Design the mount between a pusher motor and the foam tail end of a drone's body. Datum: centre of the motor's mounting face, on the shaft axis.

- Motor: base 32 mm across, four M3 threads on a 19 mm circle, can 37.3 mm across. M3 x 8 screws come with 7 mm washers and steel spacers, 4.5 mm across and 4 mm long.
- Foam: a notch 74 mm wide, its front wall 77 mm ahead. A groove in each side of the notch, 6 mm deep and 2.4 mm wide, starts 74.6 mm ahead. The grooves end 2 mm below the axis and are open downward. Leads and air come through an opening in the front wall, 32 mm wide, from 22.4 mm below the axis upward.
- The motor's plug, 21.4 x 7 mm, must pass through the mount with its leads on. Plug and socket, 30 mm long, then lie inside, 17 mm below the axis, under a 2.5 mm cable tie.

The thrust is 23 N forward, the torque up to 0.51 N m. The motor needs cooling air. 300 a year.

Foam takes only gentle pressure, so I spread the thrust. A flange, 85 x 48 x 2.2 mm, slides up into the two grooves and is glued. Around the box's mouth some 3,050 mm² remain, and 23 N presses on them with 0.008 MPa on average. The shaft lies above the flange, which raises that to some 0.05 MPa at the top edge, still little for foam.

From the flange a box 52 mm wide with 1.6 mm walls runs back to the motor, and its side walls deepen toward the flange. The front is open, for the socket and its leads.

The wall under the motor is 4.3 mm thick. Nylon creeps under a screw, so the steel spacers go through it in 4.7 mm holes. The washers squeeze the nylon by 0.3 mm, and then steel carries the clamping force.

A slot of 24 x 7.8 mm at the foot of that wall passes the plug. Four 10 mm holes let air and leads through. Inside, two ribs carry the socket, with slots for the tie and an opening in the floor for a finger.

PA12 powder printing makes this hollow shape in one piece.

CAD program (CadQuery, mm):

```python
"""Motor bracket. The brief's datum lies at (0, 346, 72); x runs to the right, y aft, z up."""

import cadquery as cq

SIDES = (1, -1)  # right, left
FIT = 0.1  # glue line, a side
NOTCH_Y = 270
WALL = 1.2
THRUST_Z, FIREWALL_Y, FIREWALL_T = 72, 346, 4.3  # rear face
MOUNT_HALF, MOUNT_Z, MOUNT_ROOF, MOUNT_WALL = 26, (48, 94), 301, 1.6
KEY_HALF, KEY_T, KEY_Z = 43, 2.2, (22, 70)  # the bracket's flange, keyed into the foam
MOTOR_HOLES = 19
MOTOR_SPACER_D = 4.5
PLUG_SLOT = (24, 7.8)  # in the firewall, running into its two lower air holes: the motor goes in and out with its plug on
BULLET_D = 7
BULLET_PITCH = 7.2
BULLET_Y = 298
BULLET_Z = 55
BULLETS_W = 2 * BULLET_PITCH + BULLET_D
BULLET_TIE_Y = 289
TIE_W = 2.5


def make_motor_bracket():
    low, high = MOUNT_Z
    front = NOTCH_Y - 1 + FIT
    bracket = (
        cq.Workplane("YZ")
        .polyline([
            (front, KEY_Z[0] + 6),
            (FIREWALL_Y - 20, low),
            (FIREWALL_Y, low),
            (FIREWALL_Y, high),
            (MOUNT_ROOF, high),
            (front + KEY_T, KEY_Z[1]),
            (front, KEY_Z[1]),
        ])
        .close()
        .extrude(MOUNT_HALF, both=True)
        .edges("|Y and >Z")
        .fillet(1.8)
    )
    inside = (
        cq.Workplane("YZ")
        .moveTo(front, low + MOUNT_WALL)
        .rect(FIREWALL_Y - FIREWALL_T - front, high - low - 2 * MOUNT_WALL, centered=False)
        .extrude(MOUNT_HALF - MOUNT_WALL, both=True)
    )
    below = (
        cq.Workplane("YZ")
        .moveTo(front + KEY_T, low - 40)
        .rect(70, 40, centered=False)
        .extrude(MOUNT_HALF - MOUNT_WALL, both=True)
    )
    bracket = bracket.cut(inside).cut(below)

    # flange; the box's front plate fills its slot again, but for a slit 1 to 2 mm high
    flange_plane = cq.Plane(origin=(0, front, 0), xDir=(1, 0, 0), normal=(0, -1, 0))
    flange = (
        cq.Workplane(flange_plane)
        .moveTo(0, sum(KEY_Z) / 2)
        .rect(2 * KEY_HALF - 1, KEY_Z[1] - KEY_Z[0])
        .extrude(-KEY_T)
        .edges("|Y")
        .fillet(2)
    )
    opening = (
        cq.Workplane(flange_plane)
        .moveTo(0, low + MOUNT_WALL + 20)
        .rect(2 * (MOUNT_HALF - MOUNT_WALL), 40)
        .extrude(-KEY_T)
    )
    slot = cq.Workplane(flange_plane).moveTo(0, 34).slot2D(38, 14).extrude(-KEY_T)
    bracket = bracket.union(flange.cut(opening).cut(slot))

    # hood over the motor's base
    outer = high - THRUST_Z
    inner = outer - 1.5
    hood = (
        cq.Workplane("XZ", origin=(0, FIREWALL_Y, THRUST_Z))
        .moveTo(-outer, 0)
        .threePointArc((0, outer), (outer, 0))
        .lineTo(inner, 0)
        .threePointArc((0, inner), (-inner, 0))
        .close()
        .extrude(-22)
    )
    bracket = bracket.union(hood)

    motor_holes = (
        cq.Workplane("XZ", origin=(0, FIREWALL_Y, THRUST_Z))
        .circle(4.5)
        .polarArray(MOTOR_HOLES / 2, 0, 360, 4)
        .circle(MOTOR_SPACER_D / 2 + FIT)
        .polarArray(17, 45, 360, 4)  # cooling air and phase leads
        .circle(5)
        .extrude(FIREWALL_T)
    )
    plug_slot = (
        cq.Workplane("XZ", origin=(0, FIREWALL_Y, low + MOUNT_WALL + PLUG_SLOT[1] / 2))
        .rect(*PLUG_SLOT)
        .extrude(FIREWALL_T)
        .edges("|Y")
        .fillet(2)
    )
    bracket = bracket.cut(motor_holes).cut(plug_slot)

    vents = (
        cq.Workplane("XY", origin=(0, 0, high))
        .pushPoints([(s * 14, y) for s in SIDES for y in (315, 333)])
        .circle(1.5)
        .extrude(-MOUNT_WALL)
    )
    hood_vent = (  # and in the hood
        cq.Workplane("XY", origin=(0, FIREWALL_Y + 7, high)).circle(1.2).extrude(-3)
    )
    side_vents = (  # vents in the sides
        cq.Workplane("YZ")
        .pushPoints([(335, 76), (305, 56)])
        .circle(2)
        .extrude(MOUNT_HALF, both=True)
    )
    bracket = bracket.cut(vents).cut(hood_vent).cut(side_vents)

    # for a finger under the plug, and for its tie
    y0, y1 = BULLET_Y + 2, FIREWALL_Y - FIREWALL_T - 8
    finger = (
        cq.Workplane("XY", origin=(0, (y0 + y1) / 2, low))
        .rect(34, y1 - y0)
        .extrude(MOUNT_WALL)
        .edges("|Z")
        .fillet(8)
    )
    tie = (
        cq.Workplane("XY", origin=(0, 0, low))
        .pushPoints([(s * (BULLETS_W + 3) / 2, BULLET_TIE_Y) for s in SIDES])
        .rect(3, TIE_W + 2)
        .extrude(MOUNT_WALL)
    )
    bracket = bracket.cut(finger).cut(tie)

    ribs = (  # two ribs on which the socket lies
        cq.Workplane("XY", origin=(0, 0, low))
        .pushPoints([(0, BULLET_TIE_Y + s * 5) for s in SIDES])
        .rect(BULLETS_W, WALL)
        .extrude(BULLET_Z - BULLET_D / 2 - low)
    )
    return bracket.union(ribs)


result = make_motor_bracket()
```
